Right half of a toy motorcycle's hollow body; it closes on a left half at the middle plane. Places are (mm behind the front axle, mm above the floor), depths are from the middle plane. Fixed 1.5 mm shafts sit at (73.2, 25.7) and (64.4, 25.3), a turning one at (81.3, 22.3); their gears end 8.7, 10.6 and 7.1 deep. A 4.3 mm cam hub turns at (68.6, 17.6), 13.2 deep. Inside, a blue gear 14.3 mm across turns with it and ends 10.6 deep; the 12 mm boss on its back ends 11.2 deep. A spar plugs in at (29.6, 12.7) and (32.2, 17.3), 14.5 deep; a rear cover at (85.2, 12.2) and (88.5, 28.7), 13.2 deep; a contact holder at (39.1, 30.8) and (53.7, 30.8), 5.05 deep. A cell plate 28.4 by 4.1 mm slides up at 46.4. The rider snaps on at 48.7, seated 35.7 high, and brings 20 N. A 45 mm tyre turns at (115, 22.5). We need 40,000 a year.

The half has to place three gear shafts and hold five neighbours without a screw, so I mould it in ABS, parted on the middle plane, with 1.2 mm walls. Everything inside then faces the open side, where the gears are stacked in. Only the air intake at the front needs a slide.

A boss rises from the outer wall to within 0.1 mm of the gear on each of the three shafts. Its tip narrows to 2.8 mm, to clear the teeth of the wheel beside it. The fixed shafts sit in sockets with three flats, 0.04 mm tight; the turning shaft has 0.12 mm of play and the cam hub 0.2 mm.

Four 2.07 mm pegs join the halves. Spar, cover and contact holder get hexagonal sockets, which grip a round peg on six lines. The tyre turns in a recess of 23.6 mm radius, 1.1 mm clear. A notch in the parting, with a lead-in, lets the cell plate in from below, and a catch inside takes the rider's leg.

The part in CadQuery (millimetres):

```python
"""Frame right. Carries the gear stack and the contact holder."""

import math
import cadquery as cq


def toward(start, distance, angle):
    return (start[0] + distance * math.cos(math.radians(angle)), start[1] + distance * math.sin(math.radians(angle)))


def bearing(start, end):
    return math.degrees(math.atan2(end[1] - start[1], end[0] - start[0]))


def apex(a, from_a, b, from_b):
    """The point at these distances from a and b, left of the line a to b."""
    span = math.dist(a, b)
    return toward(a, from_a, bearing(a, b) + math.degrees(math.acos((from_a**2 + span**2 - from_b**2) / (2 * from_a * span))))


WALL = 1.2
DRAFT, LEAST_DRAFT = math.tan(math.radians(1)), math.tan(math.radians(0.7))
PRESS = 0.07
PLAY, PIN_PLAY, END_PLAY = 0.2, 0.12, 0.1  # running clearance, that of the thin steel shafts, and the gap at each thrust face
LEAD = 0.3  # lead-in chamfer
PEG_D, PEG_L, TOWER_D = 2.0, 3.0, 4.2
TYRE_R = 22.5
WHEELBASE = 115.0
REAR = (WHEELBASE, TYRE_R)
AXLE_D = 2.0
FINE = 0.4
COARSE = 0.7
WHEEL_TEETH = 34
PINION_TEETH = 10
DRIVE_TEETH, IDLER_TEETH, RING_TEETH = 11, 21, 45
PINION_W = 1.9
STAGE = 1.6
THIRD_AT = 10.6
SECOND_AT = THIRD_AT - PINION_W
GREEN_AT = SECOND_AT - STAGE
SHAFT_END, SHAFT_BOSS_D, BOSS_TIP_D = 12.2, 3.7, 2.8  # the shafts end so far right of the middle
SHAFT_D = 1.5
MOTOR_SHAFT_D = 0.8
PIN_PRESS = {SHAFT_D: 0.04, AXLE_D: 0.05, MOTOR_SHAFT_D: 0.07}  # interference; more would craze the ABS, and its pins are shut in at both ends
MESH = FINE * (WHEEL_TEETH + PINION_TEETH) / 2
PIVOT, CAM = (81.3, 22.3), (68.6, 17.6)  # the turning shaft and the cam hub
IDLER = apex(REAR, COARSE * (RING_TEETH + IDLER_TEETH) / 2, PIVOT, COARSE * (IDLER_TEETH + DRIVE_TEETH) / 2)
SHAFT_A = apex(CAM, 9.3, PIVOT, MESH)
SHAFT_B = apex(CAM, MESH, SHAFT_A, MESH)
SIDE, CASE_SIDE, KEEL_SIDE, WHEEL_ROOM_R = 12.5, 13.2, 14.5, 23.6
CHEST = [(28, 14.2, 8.5), (30, 14.2, SIDE), (28, 30, 8.5), (30, 31.3, SIDE), (30, 32.8, 11), (64, 32.8, 11), (64, 31.3, SIDE), (64, 14.2, SIDE), (28.2, 10.3, 4.5), (64, 10.3, 4.5)]
KEEL = [(26.3, 10, 8.5), (27.3, 10, KEEL_SIDE), (35.6, 10, KEEL_SIDE), (35.6, 20, KEEL_SIDE), (27.3, 20, KEEL_SIDE), (26.3, 20, 8.5)]
SPINE = [(31, 26, 8.2), (31, 35.5, 8.2), (62, 35.5, 8.2), (62, 26, 8.2)]
NOSE = [(23.9, 34.1, 6.3), (24.9, 28, 6.3), (26.4, 36.6, 5.3), (29.6, 37.4, 4.6), (35, 37, 4.4), (35, 35.9, 7), (29.2, 35.4, 7.2), (35, 28, 7.2)]
INTAKE = [(24.9, 33.3, 6.9), (25.3, 33.5, 8.9), (28.8, 35.2, 8.6), (25.4, 30.7, 12.4), (26.3, 25, 13.3), (25.2, 25, 6.9), (32.6, 31.1, 12.6), (32.6, 25, 12.6), (32.6, 32.9, 10.5)]
CASE = [(55, 14.4, 12.4), (60, 8.4, 12), (89, 8.2, 12), (96, 11, 12), (96, 28.3, 12.4), (55, 28.3, 12.4), (55, 33.3, 11), (86, 33, 11), (96, 31, 11), (55, 35.3, 7), (78, 35.3, 4.5), (96, 32.5, 4.5), (55, 10.6, 4.5)]
THIGH = [(58.8, 17, CASE_SIDE), (65.3, 27.6, CASE_SIDE), (95, 27.6, CASE_SIDE), (95, 11.5, CASE_SIDE), (88.5, 9.3, CASE_SIDE), (61.5, 9.5, CASE_SIDE), (57.6, 16.8, 12), (64.8, 29.4, 11.7), (95, 29.4, 11.7)]
FRAME_HOLLOW = [CHEST, KEEL, SPINE, NOSE, INTAKE, CASE, THIGH]
FRAME_TRIM = [
    [(36, 32.4, 9.4), (36, 34.3, 9.4), (36, 35.1, 8.5), (43, 35.1, 8.5), (43, 34.3, 9.4), (43, 32.4, 9.4)],  # rail behind the knob
    [(36.2, 31.2, 12.4), (39.6, 33.1, 12.2), (46.6, 33.1, 12.2), (46.6, 31.2, 12.4)],  # the chest's crease rises to the shoulder
    [(42.6, 32.4, 11.4), (41.6, 35.4, 11.4), (46.6, 35.4, 12.2), (46.6, 32.4, 12.2)],  # block under the shoulder
    [(45, 32.4, 8.6), (45, 35.4, 8.6), (52, 35.4, 8.6), (52, 32.4, 8.6)],  # wall behind the rider's leg
    [(72, 33.4, 11.8), (85.5, 33.5, 12.6), (83, 31.6, 12.4), (74, 31.6, 12.2), (72, 34.2, 9), (86, 33.3, 9)],  # tail flare
    [(61.4, 29.6, 13), (64.6, 31.2, 12.9), (68.5, 33.7, 11.3), (62.5, 34, 11.3), (65.4, 29.2, 12.9)],  # hip
]
GRILLE = [(7.7, 32.4), (8.7, 32.2), (11.4, 28.7), (10.5, 26.3), (8.1, 26.3), (7.3, 28.1)]  # air intake: distance from the middle, height
KNOB, SCOOP_D, SCOOP_FLOOR, WELL, WELL_D = (33.3, 34.0), 5.0, 9.4, (74.0, 28.7), 6.2
GRILLE_END = 26.1
SHELF = (16.1, 17.6)
VENTS, VENT_LOW, VENT_HIGH, VENT_R = [(33.4, 36.0), (36.8, 39.2), (40.0, 47.0)], 24.5, 28.8, 1.8
HATCHES = [(36.8, 60.0, 5.0), (33.7, 40.0, 4.3)]  # under the rider: from, to, half width
SEAT_PADS = [(42, 46, 8.0), (72, 75, 3.0)]  # likewise
SPAR_PEGS, SPAR_PEG_D = [(29.6, 12.7), (32.2, 17.3)], 3.2
NOTCH_TURNS = (226, 111)  # on the rear cover's drum
COVER_PEGS = [toward(IDLER, 10, angle) for angle in NOTCH_TURNS]
FRAME_PEGS = [SPAR_PEGS[0], (30.0, 23.5), *COVER_PEGS]
DRUM_R = 12.3
CAM_HUB_D = 4.3
SEAT = 35.7
LATCH_X = 48.7
LATCH_W = 4.6
LATCH_HALF = 7.3
LATCH_L = 11.0
CATCH_W = 1.8
TRAY_X = 46.4
TRAY_LOW = 10.2
TRAY_W = 28.4
CATHODE_T, FABRIC_T, ANODE_T, SQUEEZE = 0.8, 0.5, 0.5, 0.1  # layers of the cell plate, whose lid squeezes the fabric
TRAY_T = WALL + CATHODE_T + FABRIC_T + ANODE_T - SQUEEZE
TRAY_BACK = (TRAY_T + WALL) / 2
SLOT_FROM, SLOT_TO, SLOT_HALF, SLOT_LEAD = TRAY_X - TRAY_W / 2 - 0.15, TRAY_X + TRAY_W / 2 + 0.15, TRAY_BACK + PLAY, 0.6
CELL_PITCH = 14.6
HOLDER_PEGS = [(TRAY_X + side * CELL_PITCH / 2, 30.8) for side in (-1, 1)]
HOLDER_BACK = 5.05


def grown(outline, by):
    """A polygon with every side moved outward."""
    corners = [cq.Vector(*p) for p in outline]
    sense = math.copysign(1, sum(a.cross(b).z for a, b in zip(corners, corners[1:] + corners[:1])))
    out = [(b - a).normalized().cross(cq.Vector(0, 0, sense)) for a, b in zip(corners, corners[1:] + corners[:1])]
    return [(p + (a + b) * (by / (1 + a.dot(b)))).toTuple()[:2] for p, a, b in zip(corners, out[-1:] + out[:-1], out)]


def rectangle(x0, x1, y0, y1):
    return [(x0, y0), (x1, y0), (x1, y1), (x0, y1)]


def pad(outline, root, tip, draft=DRAFT):
    """A prism from level root to level tip, narrowing by its draft."""
    ends = ((outline, root), (grown(outline, -abs(tip - root) * draft), tip))
    wires = [cq.Wire.makePolygon([cq.Vector(x, y, level) for x, y in points], close=True) for points, level in ends]
    return cq.Workplane(obj=cq.Solid.makeLoft(wires, True))


def turned(at, profile):
    """A round feature about an axis along Z; the profile is (radius, level)."""
    return cq.Workplane("XZ", origin=(*at, 0)).polyline(profile).close().revolve(360, (0, 0, 0), (0, 1, 0))


def boss(at, d, tip, root, draft=DRAFT):
    """A drafted cylinder, d across at level tip and wider at level root."""
    return turned(at, [(0, tip), (d / 2, tip), (d / 2 + abs(root - tip) * draft, root), (0, root)])


def peg(at, d, root, tip):
    lead = math.copysign(LEAD, tip - root)
    return turned(at, [(0, root), (d / 2, root), (d / 2, tip - lead), (d / 2 - LEAD, tip), (0, tip)])


def socket(at, d, mouth, floor, lead=0.15):
    return turned(at, [(0, mouth), (d / 2 + lead, mouth), (d / 2, mouth + math.copysign(lead, floor - mouth)), (d / 2, floor), (0, floor)])


def hexagon(at, across_flats, turn=0):
    return [toward(at, across_flats / math.sqrt(3), turn + 60 * k) for k in range(6)]


def peg_hole(at, mouth, floor, d=PEG_D):
    """A hexagonal socket: a round peg grips on six lines, and has room to give between them."""
    lead = mouth + math.copysign(LEAD, floor - mouth)
    return pad(hexagon(at, d), mouth, floor, 0).union(turned(at, [(0, mouth), (0.62 * d, mouth), (0.45 * d, lead), (0, lead)]))


def pin_hole(at, mouth, floor, d):
    """A socket for a steel pin: three flats crush on it, and the three between them stand clear."""
    tight, clear = (d - PIN_PRESS[d]) / 2, (d + PLAY) / 2
    half = (2 * clear - tight) / math.sqrt(3)
    outline = [toward(toward(at, tight, angle), side * half, angle + 90) for angle in (0, 120, 240) for side in (-1, 1)]
    return pad(outline, mouth, floor, 0).union(boss(at, d - 0.3, mouth + math.copysign(LEAD, floor - mouth), mouth, 1.2))


def along_x(section, start, end):
    """A prism along X; the section is (y, level)."""
    return cq.Workplane("YZ", origin=(start, 0, 0)).polyline(section).close().extrude(end - start)


def footprint(corners, base):
    """The corners of a faceted block, carried down to its base with draft all round."""
    xs, ys, _ = zip(*corners)
    cx, cy, far = sum(xs) / len(xs), sum(ys) / len(ys), 22 * min(max(xs) - min(xs), max(ys) - min(ys))
    return [(cx + (x - cx) * far / (far - h + base), cy + (y - cy) * far / (far - h + base), base) for x, y, h in corners]


def hull(points):
    """The convex polyhedron around these points."""
    points = [cq.Vector(*p) for p in points]
    sides = {}  # which points lie on each side, and its normal
    for i, a in enumerate(points):
        for j, b in enumerate(points[:i]):
            for c in points[:j]:
                normal = (b - a).cross(c - a)
                if normal.Length > 1e-6:
                    normal = normal.normalized()
                    levels = [(p - a).dot(normal) for p in points]
                    if max(levels) < 1e-6 or min(levels) > -1e-6:
                        sides[tuple(abs(level) < 1e-6 for level in levels)] = normal
    faces = []
    for members, normal in sides.items():
        flat = [p for p, member in zip(points, members) if member]
        ring, corner = [], max(flat, key=lambda p: (p - flat[0]).Length)
        while corner not in ring:  # walk round the outermost points
            ring.append(corner)
            ahead = [q for q in flat if all((q - corner).cross(p - corner).dot(normal) > -1e-6 for p in flat)]
            corner = max(ahead, key=lambda q: (q - ring[-1]).Length)
        faces.append(cq.Face.makeFromWires(cq.Wire.makePolygon(ring, close=True)))
    return cq.Workplane(obj=cq.Solid.makeSolid(cq.Shell.makeShell(faces)))


def facets(corners, base=0.0, wall=0.0):
    """A faceted block on a flat base; with a wall, the room inside it."""
    block = hull(corners + footprint(corners, base))
    for face in block.faces().vals() if wall else ():
        if face.normalAt().z > -0.99:
            block = block.cut(cq.Workplane(obj=face).workplane(offset=-wall, centerOption="CenterOfMass").rect(300, 300).extrude(100))
    return block


def wheel_room(extra=0.0):
    return boss(REAR, 2 * (WHEEL_ROOM_R + extra), 0, 15)


def frame_room():
    room = cq.Workplane()
    for corners in FRAME_HOLLOW:
        room = room.union(facets(corners, wall=WALL))
    return room.cut(wheel_room(WALL))


def frame_openings():
    """Notches in the parting: under the rider and for his legs, and for the cell plate with a lead-in at belly and shelf."""
    belly, mouth = TRAY_LOW + 0.1, SLOT_HALF + SLOT_LEAD
    openings = cq.Workplane()
    for start, end, half in HATCHES:
        openings = openings.union(pad(rectangle(start, end, 33.2, 38), 0, half))
    openings = openings.union(pad(rectangle(LATCH_X - LATCH_W / 2 - 0.3, LATCH_X + LATCH_W / 2 + 0.3, 30, 38), 0, LATCH_HALF))
    return openings.union(
        along_x([(7, 0), (7, mouth), (belly, mouth), (belly + SLOT_LEAD, SLOT_HALF), (15, SLOT_HALF), (15, mouth),
                 (SHELF[0], mouth), (SHELF[0] + SLOT_LEAD, SLOT_HALF), (19, SLOT_HALF), (19, 0)], SLOT_FROM, SLOT_TO))


def grille_core(start):
    """The air intake, as a prism along the machine from x = start to its floor, in which a mesh is sunk."""
    outline = [(z, out) for out, z in GRILLE]
    field = cq.Face.makeFromWires(cq.Wire.makePolygon([cq.Vector(*p) for p in grown(outline, -0.5)], close=True))
    center = field.Center()
    grid = [(center.x + column + row % 2 / 2, center.y + 0.9 * row) for column in range(-3, 4) for row in range(-2, 3)]
    mesh = [at for at in grid if field.distance(cq.Vertex.makeVertex(*at, 0)) < 1e-6]
    holes = cq.Workplane("YZ", origin=(GRILLE_END, 0, 0)).pushPoints(mesh).circle(0.3).extrude(0.3)
    return along_x(outline, start, GRILLE_END).union(holes)


def frame_shell():
    """What both halves have: the outside, the room, the towers of the pegs and the shelf that guides the cell plate."""
    room = frame_room()
    for at in FRAME_PEGS:
        room = room.cut(boss(at, TOWER_D, 0, 14, LEAST_DRAFT))
    for at, angle in zip(COVER_PEGS, (-90, -13)):  # ties to the nearest wall
        room = room.cut(boss(toward(at, 2.4, angle), 2.6, 0, 14, LEAST_DRAFT))
    for at in SPAR_PEGS:
        room = room.cut(boss(at, SPAR_PEG_D + 2.4, KEEL_SIDE - 4.4, KEEL_SIDE))
    room = room.cut(pad(rectangle(24, GRILLE_END + 1.3, 24, 35), 6.3, KEEL_SIDE, -DRAFT))  # behind the intake
    room = room.cut(boss(KNOB, SCOOP_D + 2.8, SCOOP_FLOOR - WALL, KEEL_SIDE))  # under the scoop
    room = room.cut(pad(rectangle(26, SLOT_TO + 0.15, *SHELF), KEEL_SIDE, 0, LEAST_DRAFT))
    room = room.cut(pad(rectangle(LATCH_X - CATCH_W / 2, LATCH_X + CATCH_W / 2, SEAT - LATCH_L - 0.12, 32.5), SIDE, LATCH_HALF))  # catch of the rider's leg

    shell = cq.Workplane()
    for corners in FRAME_HOLLOW:
        shell = shell.union(facets(corners))
    for corners in FRAME_TRIM:
        shell = shell.union(facets(corners, 7.5))
    shell = shell.union(boss(IDLER, 2 * DRUM_R - 1.6, CASE_SIDE, 0))
    shell = shell.union(boss(WELL, WELL_D + 2.6, 12.7, 6))
    shell = shell.cut(boss(KNOB, SCOOP_D, SCOOP_FLOOR, CASE_SIDE, 0.1))
    shell = shell.union(turned(KNOB, [(0, 12), (1, 12), (1.9, 10.4), (2, 6), (0, 6)]))
    for start, end, half in SEAT_PADS:
        shell = shell.union(pad(rectangle(start, end, 34.8, SEAT), 0, half, draft=0))
    shell = shell.cut(wheel_room()).cut(room).cut(frame_openings()).cut(grille_core(20))

    start, end = VENTS[0]
    vents = (  # bevelled, and the first one rounded
        cq.Workplane("XY", origin=(0, 0, SIDE))
        .moveTo(start, VENT_LOW)
        .lineTo(end, VENT_LOW)
        .lineTo(end, VENT_HIGH)
        .lineTo(start + VENT_R, VENT_HIGH)
        .tangentArcPoint((-VENT_R, -VENT_R))
        .close()
    )
    for start, end in VENTS[1:]:
        vents = vents.moveTo((start + end) / 2, (VENT_LOW + VENT_HIGH) / 2).rect(end - start, VENT_HIGH - VENT_LOW)
    shell = shell.cut(vents.extrude(-WALL - 0.05, taper=18))

    for at in SPAR_PEGS:
        shell = shell.cut(peg_hole(at, KEEL_SIDE, KEEL_SIDE - PEG_L - 0.2, SPAR_PEG_D))
    shell = shell.cut(boss(SPAR_PEGS[0], PEG_D - 0.2, 4.5, KEEL_SIDE))
    for at in COVER_PEGS:
        shell = shell.cut(peg_hole(at, CASE_SIDE, CASE_SIDE - PEG_L - 0.2))
        shell = shell.cut(boss(at, PEG_D - 0.4, 4.5, CASE_SIDE))
    shell = shell.union(boss(PIVOT, TOWER_D, THIRD_AT + END_PLAY, CASE_SIDE - 0.5))
    return shell.cut(socket(CAM, CAM_HUB_D + PLAY, CASE_SIDE, 11))


half = frame_shell()
half = half.cut(boss(CAM, 15, THIRD_AT + 0.5, 9))  # room for the blue gear
for at, end in ((SHAFT_B, THIRD_AT), (SHAFT_A, SECOND_AT), (PIVOT, GREEN_AT)):
    level, r = end + END_PLAY, SHAFT_BOSS_D / 2  # a conical tip clears the teeth of the wheel beside it
    half = half.union(turned(at, [(0, level), (BOSS_TIP_D / 2, level), (r, level + 0.8), (r + 0.08, CASE_SIDE - 0.5), (0, CASE_SIDE - 0.5)]))
    if at == PIVOT:
        half = half.cut(socket(at, SHAFT_D + PIN_PLAY, level, SHAFT_END + 0.1))
    else:
        half = half.cut(pin_hole(at, level, SHAFT_END + 0.1, SHAFT_D))

holder = cq.Workplane()
for at in HOLDER_PEGS:
    holder = holder.union(boss(at, TOWER_D + 0.2, HOLDER_BACK, SIDE).cut(peg_hole(at, HOLDER_BACK, HOLDER_BACK + PEG_L + 0.3)))
half = half.union(holder.intersect(facets(CHEST, wall=WALL / 2).union(facets(SPINE, wall=WALL / 2))))

for at in FRAME_PEGS:
    half = half.union(peg(at, PEG_D + PRESS, 0, -PEG_L))

result = half.mirror("XY")
```
